- Carries vacuum pumps, manifolds and a relay board's case above two batteries, inside a closed steel body.
- Datum: the case's centre, x forward, y across.
- Body: rear wall at x −125, side walls at y ±211. Units on the front bulkhead reach back to x 119, and leads must rise behind them.
- A mast 84 wide passes at the rear, and reaches forward to x −100 at this height.
- Supports: tabs with M5 threads at x −60 and 55, y ±195.
- The shelf is lowered in past the deck's rear tabs, which reach in to y ±181 at x −115 to −85.
- Pumps (1.4 kg): M5 at x −45 and 35, y ±145. Manifolds: M5 at x −30 and 50, y ±94.
- Case: 172 × 150, welded on. Board standoffs, 4.2 in diameter, at ±64, ±64.
- Battery hold-down screws: M6 at x −97 and 85, y ±150, pushing up.
- Damp air, vibration. 150 a year.

This is a carrier with many fixing points and light loads, so I keep it a flat plate of 3 mm S235 and let the laser place every hole. Steel also lets the relay board's case be welded straight on. The whole is then zinc-plated.

The plate is 220 mm long. It ends at x 97, which leaves 22 mm in front for leads to rise past the units on the bulkhead. A notch 90 mm wide at the rear passes the mast with 3 mm on each side.

The main area is 356 mm wide. Four ears, 28 mm wide, reach out to the tabs. The tabs, pumps and manifolds get 5.5 mm clearance holes, twelve in all. The board's standoffs are pressed into four 4.2 mm holes. The battery screws push up hard on a small spot, so their four 8.7 mm holes take self-clinching M6 nuts, which give more thread than the plate.

The model, in CadQuery:

```python
"""Shelf. x runs from the machine's front axle, so that the case's centre lies at x = -475; the plate's underside is at z = 0, and SHELF_Z is its height above the floor."""

import math
import cadquery as cq

COVER_T = 3
TAB_Y = 195
LID_X = -475
SHELF_Z, SHELF_REAR, SHELF_FRONT, SHELF_Y, SHELF_SCREWS_X = 426, -598, -378, 178, (-535, -420)
PIVOT = (-830, 1099)
MAST_Y = 42
MAST_R = 60
FRONT_LEAN = 16
HOLD_DOWNS_X = (-572, -390)
HOLD_DOWN_Y = 150
BOARD_X = LID_X
BOARD_HOLES = (64, 64)
PUMP_X, PUMP_Y, PUMP_SCREWS = -480, 145, 40
MANIFOLD_X = -465
MANIFOLD_Y = 94
MANIFOLD_SCREWS = 40
CLEAR = {3: 3.4, 4: 4.5, 5: 5.5, 6: 6.6, 8: 9, 10: 11, 12: 13}
CLINCH = {4: (5.4, 7.9, 2), 5: (6.4, 8.7, 2), 6: (8.7, 11, 4)}  # self-clinching nut: hole, body, height
SIDES = (-1, 1)  # right, left


def polar(length, angle, start=(0, 0)):
    return start[0] + length * math.cos(math.radians(angle)), start[1] + length * math.sin(math.radians(angle))


def tan(angle):
    return math.tan(math.radians(angle))


MAST_FRONT_TOP = polar(MAST_R, FRONT_LEAN, PIVOT)


def mast_front(z):
    return MAST_FRONT_TOP[0] + (MAST_FRONT_TOP[1] - z) * tan(FRONT_LEAN)


def panel(x0, x1, y0, y1, radius):
    return (
        cq.Workplane("XY", origin=(x0, y0, 0))
        .box(x1 - x0, y1 - y0, COVER_T, centered=False)
        .edges("|Z")
        .fillet(radius)
    )


def board_posts():
    return [(BOARD_X + i * BOARD_HOLES[0], j * BOARD_HOLES[1]) for i in SIDES for j in SIDES]


def shelf_gear_screws():
    return [(x + i * half, s * y) for x, y, half in ((PUMP_X, PUMP_Y, PUMP_SCREWS), (MANIFOLD_X, MANIFOLD_Y, MANIFOLD_SCREWS)) for s in SIDES for i in SIDES]


def hold_downs():
    return [(x, s * HOLD_DOWN_Y) for s in SIDES for x in HOLD_DOWNS_X]


shelf = panel(SHELF_REAR, SHELF_FRONT, -SHELF_Y, SHELF_Y, 5)
for x in SHELF_SCREWS_X:
    shelf = shelf.union(panel(x - 14, x + 14, -TAB_Y - 11, TAB_Y + 11, 5))
shelf = shelf.cut(panel(SHELF_REAR - 10, mast_front(SHELF_Z) + 6, -MAST_Y - 3, MAST_Y + 3, 3))
shelf = (
    shelf.faces(">Z")
    .workplane(origin=(0, 0, 0))
    .pushPoints([(x, s * TAB_Y) for x in SHELF_SCREWS_X for s in SIDES] + shelf_gear_screws())
    .hole(CLEAR[5])
    .pushPoints(board_posts())
    .hole(4.2)
    .pushPoints(hold_downs())
    .hole(CLINCH[6][0])
)

result = shelf
```
